- Closes the electronics box of a small survey boat, and sheds rain and spray.
- Datum: centre of the box's mouth; x forward, y across.
- The lid seals on a flat rim, 368 x 518 mm outside (x by y), with 4 mm of foam on it.
- Ten M6 inserts hold it: at x 0 and ±160 with y ±247, and at x ±172 with y ±55. Their flanges set the lid's underside 17.8 mm above the box's top.
- The box and its rim are of polyethylene. The box is 770 mm wide. Its aft wall is at x -196, with plugs that stand out 44 mm and should be sheltered.
- A hood begins at x 200.
- A mast, 50 mm wide, stands behind the box on its centre line, with its fore face at x -300.
- Sun and salt water, -10 to 50 °C.
- 50 a year; no press tool.

The lid must be flat over the seal, yet let water run off beyond it. It is one 3 mm sheet of 5052 aluminium, which bends well and stands salt air. The middle is flat to 264 mm each side, 5 mm past the rim. From there a wing slopes down at 10°, and its edge ends about 1 mm above the box.

The slope comes from a wide roll of 300 mm radius, so no tool is made for it.

The sheet is 486 mm long. It stops 4 mm short of the hood and reaches 94 mm past the aft wall, well over the plugs and 10 mm short of the mast. The fore corners are cut off, and each side edge has a small notch.

Round holes of 7.5 mm would take up scatter in the ten inserts, but not the growth of the box. Polyethylene grows about 0.16 mm per metre and °C more than aluminium, so 30 °C above or below 20 °C moves the corner inserts, 294 mm from the middle, by 1.4 mm; such holes would give an M6 screw 0.75 mm. On a hot or cold day the screws would bind or miss their inserts. The holes are therefore slots 7.5 mm wide and 10 mm long, each pointing at the centre of the mouth. Along its slot a screw has 2 mm each way, which leaves 0.6 mm for scatter at the corners; across it, 0.75 mm. On the hottest or coldest day about 1.2 mm of a corner slot's end shows past the 10.5 mm screw head, but the foam round each insert keeps that rain out of the box. Laser cutting, broken edges and powder coating finish it.

The part in CadQuery (millimetres):

```python
"""Lid. Flat over the gasket, with a wing rolled down to each side. The centre of the box's mouth is at x = -240 here, and z = 0 is the underside of the flat."""

import math
import cadquery as cq

SIDES = (1, -1)  # port, starboard
COVER_T = 3
LID_SLOT = (10, 7.5)  # length and width: room for polyethylene to grow against metal
BOX_Y = 385
MOUTH_X = -240
LID_SCREWS = [(x, s * 247) for x in (-160, 0, 160) for s in SIDES] + [(a * 172, s * 55) for a in SIDES for s in SIDES]
LID_X, LID_FLAT, LID_DROOP, LID_R, LID_CORNER, LID_NOTCH = (-530, -44), 290, 10, 300, 55, (-124, 26, 16)

(aft, fore), droop = LID_X, math.radians(LID_DROOP)
notch_x, width, depth = LID_NOTCH
wing_z = COVER_T / 2 - (BOX_Y - LID_FLAT) * math.tan(droop)  # middle of the sheet at the wing's edge
wing = cq.Plane(origin=(0, BOX_Y, wing_z), xDir=(1, 0, 0), normal=(0, math.sin(droop), math.cos(droop)))


def bend(radius, angle):
    """A point (y, z) on the roll between the flat and the wing."""
    y = LID_FLAT - LID_R * math.tan(droop / 2)
    return (y + radius * math.sin(angle), COVER_T / 2 - LID_R + radius * math.cos(angle))


inner, outer = LID_R - COVER_T / 2, LID_R + COVER_T / 2
edge_y, edge_z = COVER_T / 2 * math.sin(droop), COVER_T / 2 * math.cos(droop)

# port half of the bent sheet
lid = (
    cq.Workplane("YZ", origin=(aft, 0, 0))
    .moveTo(0, 0)
    .lineTo(*bend(inner, 0))
    .threePointArc(bend(inner, droop / 2), bend(inner, droop))
    .lineTo(BOX_Y - edge_y, wing_z - edge_z)
    .lineTo(BOX_Y + edge_y, wing_z + edge_z)
    .lineTo(*bend(outer, droop))
    .threePointArc(bend(outer, droop / 2), bend(outer, 0))
    .lineTo(0, COVER_T)
    .close()
    .extrude(fore - aft)
)

# what is cut away around the wing, in the flat: the fore corner, the notch and the aft corner
trim = (
    cq.Workplane("XY")
    .polyline([
        (aft, -64), (aft - 5, -64), (aft - 5, 5), (fore + 5, 5), (fore + 5, -64), (fore, -64),
        (fore, -LID_CORNER), (fore - LID_CORNER, 0),
        (notch_x + width / 2, 0), (notch_x + width / 2, -depth), (notch_x - width / 2, -depth), (notch_x - width / 2, 0),
        (aft, 0),
    ])
    .close()
    .extrude(COVER_T, both=True)
)
trim = (
    trim.edges("|Z")
    .filter(lambda e: e.Center().x > fore - LID_CORNER - 1 and -LID_CORNER - 1 < e.Center().y < 1)
    .fillet(10)
)
trim = trim.edges("|Z").filter(lambda e: abs(e.Center().x - notch_x) < width / 2 + 1).fillet(4)
trim = trim.edges("|Z").filter(lambda e: abs(e.Center().x - aft) < 1 and abs(e.Center().y) < 1).fillet(20)

lid = lid.cut(cq.Workplane(obj=trim.val().moved(wing.location)))
lid = lid.mirror("XZ", union=True)

for x, y in LID_SCREWS:  # each slot points at the centre of the mouth
    lid = lid.cut(
        cq.Workplane("XY", origin=(MOUTH_X + x, y, 0))
        .slot2D(*LID_SLOT, math.degrees(math.atan2(y, x)))
        .extrude(COVER_T)
    )

result = lid
```
